Fitters reach the elbow reducer's screws through a round opening in the side of a robot's link arm. Please close it. The opening is 270 mm across, in a flat machined face 338 mm in diameter. Eight M6 threads, 11 mm deep, stand on a 302 mm circle about the opening's centre, the first at 22.5°.

Polishing dust and splashes must stay out. The part carries no working load, but somebody will lean on it: allow for 300 N in the middle, without it touching anything 10 mm behind the face. It comes off only for elbow repairs. Quantity: 1,000 a year.

A flat disc does this job. Aluminium 5052 sheet is light, does not rust where the paint is scratched, and can be laser-cut with its holes in one pass and no tool.

- Diameter 330 mm keeps the rim 4 mm inside the machined face and gives a 30 mm wide land round the opening.
- Thickness is 3 mm. With its edge held at the 270 mm opening, 300 N in the middle bends it by F a² / (16 π D) = 0.6 mm, far from the 10 mm behind it.
- Eight 6.6 mm holes lie on the 302 mm circle, 14 mm in from the rim. The screws stand about 119 mm apart round the circle, too far for a 3 mm sheet to close a bare metal joint between them.
- An unbroken 3 mm bead of neutral-cure silicone sealant therefore seals the joint; without it, splashes can creep in. It is laid on the land as the disc is fitted, on a 283 mm circle, midway between the opening and the screw holes. For an elbow repair, a thin blade pushed in under the rim cuts the disc free. The old sealant is then scraped off and a fresh bead laid.

CAD program (FreeCAD, mm):

```python
"""Elbow cover."""

import math

import FreeCAD as App
import Part
from FreeCAD import Vector

CLEAR = {3: 3.4, 5: 5.5, 6: 6.6, 8: 9, 10: 11, 12: 13.5, 16: 17.5, 20: 22, 24: 26}
LID_T = 3
ELBOW_COVER_D = 330


def polar(r, angle):
    return r * math.cos(math.radians(angle)), r * math.sin(math.radians(angle))


def circle_of(d, count, first=None):
    return [polar(d / 2, (180 / count if first is None else first) + 360 * k / count) for k in range(count)]


ELBOW_COVER_SCREWS = circle_of(302, 8)  # an unbroken bead of sealant runs inside them, on a 283 mm circle


def pierce(shape, spots, d, thickness):
    holes = [Part.makeCylinder(d / 2, thickness + 2, Vector(x, y, -1)) for x, y in spots]
    return shape.cut(holes)


cover = Part.makeCylinder(ELBOW_COVER_D / 2, LID_T)
cover = pierce(cover, ELBOW_COVER_SCREWS, CLEAR[6], LID_T)

result = cover
Part.show(result)
```
